- Two rings on a ball screw's 8 mm journal, one on each side of its bearing pair, turning at up to 3,000 rpm.
- The first stands between the shaft's 12 mm shoulder, which has a 0.2 mm corner radius, and the bearings' inner ring. A rubber shaft seal for a 12 mm shaft, 3 wide, runs on it and ends 0.3 mm before the bearing.
- The second stands between the other inner ring and an M8 × 1 nut tightened to 4.9 N m. It turns inside a fixed bore of 12.4 without touching.
- Thrust of 1,450 N comes on top of the clamping force.
- Greased, indoors. 3,000 a year; both places should take the same ring.

One ring serves as bearing shoulder, seal track and nut seat, so its faces must be parallel and its outside smooth and hard. It is C45, turned, reamed 0.05 under size and parted off, then hardened and tempered to 50 HRC: a seal's track should have at least 45 HRC, and in soft C45, at about 200 HB, the lip would wear a groove. Then the bore is honed to size, both faces are ground, and the outside is plunge-ground for the seal.

The outside is 12, as the seal asks, which leaves 0.2 all round in the fixed bore. The length of 4 covers the 3 mm seal and its 0.3 gap with 0.7 over. The bore is 8.03, so the ring slides on but stays centred. Chamfers of 0.3 in the bore clear the shaft's 0.2 radius; without them the ring would ride on the corner and tilt the bearing.

The nut clamps with about 4.9 / (0.2 × 0.008) = 3.1 kN. With the thrust that is 4.5 kN on 44 mm² of face, or 103 MPa, which C45 takes easily.

CAD program (CadQuery, mm):

```python
"""Spacer. The bore's chamfers clear the radius in the shaft's shoulder."""

import cadquery as cq

BREAK = 0.3  # chamfer on all four edges, in the bore and outside
FIXED_BEARING = (8, 22, 7)  # bore, outside and width of each bearing in the matched 708A pair
SHAFT_SEAL = (12, 18, 3)  # G 12x18x3
SPACER_D, SPACER_L = SHAFT_SEAL[0], 4  # one on each side of the bearing pair; the inner one is its shoulder and the shaft seal's track
FIT = 0.03

spacer = (
    cq.Workplane("XY")
    .circle(SPACER_D / 2)
    .circle((FIXED_BEARING[0] + FIT) / 2)
    .extrude(SPACER_L)
    .edges("%CIRCLE")
    .chamfer(BREAK)
)

result = spacer
```
